This shaft brings the tractor's power, 527 N·m at 540 rpm, into a tiller's gearbox and drives a 19-tooth straight bevel gear at about 370 rpm on a cross shaft at 90°. Distances run from the point where the axes cross. The gear has module 7 at its heel and a profile shift of -0.2, and must be met ahead of the cross shaft, whose end face stops 25.5 mm from this axis. A 6207 bearing sits from 90 to 107 mm ahead, a 35 mm lip seal from 115 to 123 ahead, and a 6307 bearing from 92 to 113 behind. The front end, 215 mm ahead, takes a 1-3/8 inch six-spline yoke (ISO 500 type 1) with its locking bolt. It runs in oil, with the front end in the weather; 400 a year.

Slowing 540 rpm to 370 with 19 teeth takes 13. A separate pinion that small would leave little metal round a bore, so I cut the teeth on the shaft itself. A profile shift of +0.2 strengthens them and matches the gear's -0.2; the face is 27 mm long.

The steel is 16MnCr5. The shaft is turned, teeth and splines are milled one gap at a time, and it is case-hardened to 58 HRC. Then the 35 mm seats are ground.

The body is 44 mm in diameter. It passes the cross shaft's end with 3.5 mm to spare, gives both bearings a shoulder, and lies 0.9 mm below the tooth roots at their small end. The line of the roots meets it 1.6 mm further on, so a disc cutter would bite into the body; the tooth gaps are finished with a 3 mm ball-nosed end mill that stops at the small end.

The splines are the weakest in torsion. Inside the ribs a 26.4 mm circle remains, and 527 N·m gives 146 MPa there. A round groove 38 mm from the tip takes the yoke's bolt; at 29.4 mm across, it does not cut into that core.

The part in CadQuery (millimetres):

```python
"""Pinion shaft. The pinion meshes ahead of the cross shaft, which turns the rotor against the travel. The slip clutch comes with the driveline"""

from math import atan, atan2, cos, degrees, hypot, pi, radians, sin, tan
import cadquery as cq


def polar(radius, angle, about=(0, 0)):
    return about[0] + radius * cos(radians(angle)), about[1] + radius * sin(radians(angle))


def heading(a, b):
    return degrees(atan2(b[1] - a[1], b[0] - a[0]))


SIDES = (1, -1)  # the two sides of a spline's rib
BEVEL_MODULE = 7
BACKLASH = 0.3
PINION, BEVEL = (13, 0.2), (19, -0.2)
BEARING_SIZES = B6207, B6307 = (35, 72, 17), (35, 80, 21)
JOURNAL = {size: size[0] + 0.02 for size in BEARING_SIZES}  # ground, tight in the inner rings that turn
BOX_ROOM = (120, 180, 146)
BOX_REAR = 114
PINION_SEAT, PINION_TOE, PINION_BACK, PINION_BODY = BOX_ROOM[1] / 2, 41, 77, 44
REAR_SEAT = BOX_REAR - B6307[2] - 1
PTO_TIP, PTO_L, PTO_D, PTO_RIB, PTO_CORE, PTO_GROOVE = 215, 76, 34.8, 8.6, 25, (29.4, 38, 14)  # ISO 500 type 1, 1-3/8 inch, 6 splines
PTO_CUTTER, CENTRE_HOLE = 8, 5


def chamfered(profile):
    """Points (d, z) of a turned profile; a third number chamfers that corner."""
    points = []
    for k, (d, z, *size) in enumerate(profile):
        for other in (profile[k - 1], profile[(k + 1) % len(profile)]) if size else ():
            r, along = polar(size[0], heading((d / 2, z), (other[0] / 2, other[1])), (d / 2, z))
            points.append((2 * r, along))
        points += [] if size else [(d, z)]
    return points


def turned(profile):
    points = [(d / 2, z) for d, z in chamfered(profile)]
    return cq.Workplane("XZ").polyline(points).close().revolve(360, (0, 0, 0), (0, 1, 0))


def flank(gear, module, play, pressure=20, nose=0.2):
    """Points from root to tip on one side of the tooth gap on +X, as a rack with a round nose generates it."""
    pitch, root, rho, a = module * gear[0] / 2, (1.25 - gear[1]) * module, nose * module, radians(pressure)
    half = pi * module / 4 + play / 2 - (1.25 * module - rho) * tan(a) - rho / cos(a)
    rack = [(root - rho + rho * sin(g), half + rho * cos(g), g) for g in (radians(90), radians(60), radians(40), radians(28), a)]
    rack += [(rack[4][0] - k * 0.42 * module, rack[4][1] + k * 0.42 * module * tan(a), a) for k in range(1, 6)]
    return [polar(hypot(pitch - deep, deep / tan(g)), degrees(atan2(deep / tan(g), pitch - deep) - (deep / tan(g) - wide) / pitch))
            for deep, wide, g in rack]


def tooth_gap(plane, points):
    other = [(x, -y) for x, y in points]
    return (
        cq.Workplane(plane)
        .spline(points)
        .lineTo(*other[-1])
        .spline(other[-2::-1], includeCurrent=True)
        .close()
        .val()
    )


def cone_angle(gear, mate):
    return atan(gear[0] / mate[0])


def heel(gear, mate, height):
    """(d, z) on the back cone of a bevel gear, height above its pitch circle; the apex is the origin."""
    cone = cone_angle(gear, mate)
    return BEVEL_MODULE * gear[0] + 2 * height * cos(cone), BEVEL_MODULE * mate[0] / 2 - height * sin(cone)


def bevel_rim(gear, mate, toe):
    """Toe tip, heel tip and foot of the back cone."""
    tip = heel(gear, mate, (1 + gear[1]) * BEVEL_MODULE)
    return [(tip[0] * toe / tip[1], toe), tip, heel(gear, mate, (gear[1] - 1.75) * BEVEL_MODULE)]


def bevel_gap(gear, mate):
    """The tooth gap on +X at the heel: that of the spur gear which the back cone unrolls to."""
    cone = cone_angle(gear, mate)
    unrolled = (gear[0] / cos(cone), gear[1])
    d, z = heel(gear, mate, -BEVEL_MODULE * unrolled[0] / 2)
    plane = cq.Plane((d / 2, 0, z), (cos(cone), 0, -sin(cone)), (sin(cone), 0, cos(cone)))
    return tooth_gap(plane, flank(unrolled, BEVEL_MODULE, BACKLASH / 2, nose=0.47))


def bevel_teeth(blank, gear, mate, toe):
    """Cuts straight gaps that taper toward the apex."""
    gap = bevel_gap(gear, mate)
    small = (toe - 1) / gap.BoundingBox().zmax
    cutter = cq.Solid.makeLoft([gap.scale(f) for f in (small, 1.05)], True)
    for k in range(gear[0]):
        blank = blank.cut(cutter.moved(cq.Location((0, 0, 0), (0, 0, 1), 360 * k / gear[0])))
    return blank


PTO_GROOVE_AT = PTO_TIP - PTO_GROOVE[1]
PINION_RIM = bevel_rim(PINION, BEVEL, PINION_TOE)
PINION_PROFILE = [(0, -REAR_SEAT - B6307[2]), (JOURNAL[B6307], -REAR_SEAT - B6307[2], 1.5), (JOURNAL[B6307], -REAR_SEAT), (PINION_BODY, -REAR_SEAT, 0.3),
                  (PINION_BODY, PINION_TOE), *PINION_RIM, (PINION_BODY, PINION_BACK), (PINION_BODY, PINION_SEAT, 0.5), (JOURNAL[B6207], PINION_SEAT),
                  (JOURNAL[B6207], PTO_TIP - PTO_L - 9), (PTO_D, PTO_TIP - PTO_L - 8), (PTO_D, PTO_TIP, 2.5), (0, PTO_TIP)]

piece = bevel_teeth(turned(PINION_PROFILE), PINION, BEVEL, PINION_TOE)

for z, inward in ((PTO_TIP, -1), (PINION_PROFILE[0][1], 1)):
    piece = piece.cut(
        cq.Solid.makeCone(CENTRE_HOLE * tan(radians(30)), 0, CENTRE_HOLE, cq.Vector(0, 0, z), cq.Vector(0, 0, inward))
    )

groove = (
    cq.Workplane("XZ")
    .moveTo((PTO_GROOVE[0] + PTO_GROOVE[2]) / 2, PTO_GROOVE_AT)
    .circle(PTO_GROOVE[2] / 2)
    .revolve(360, (0, 0, 0), (0, 1, 0))
)
piece = piece.cut(groove)

rib_sides = (
    cq.Workplane("YZ", origin=(PTO_CORE / 2, 0, 0))
    .pushPoints([(side * (PTO_RIB + PTO_CUTTER) / 2, PTO_TIP) for side in SIDES])
    .slot2D(2 * PTO_L + PTO_CUTTER, PTO_CUTTER, 90)
    .extrude(PTO_D / 2)
)
for k in range(6):
    piece = piece.cut(rib_sides.rotate((0, 0, 0), (0, 0, 1), 60 * k))

result = piece
```
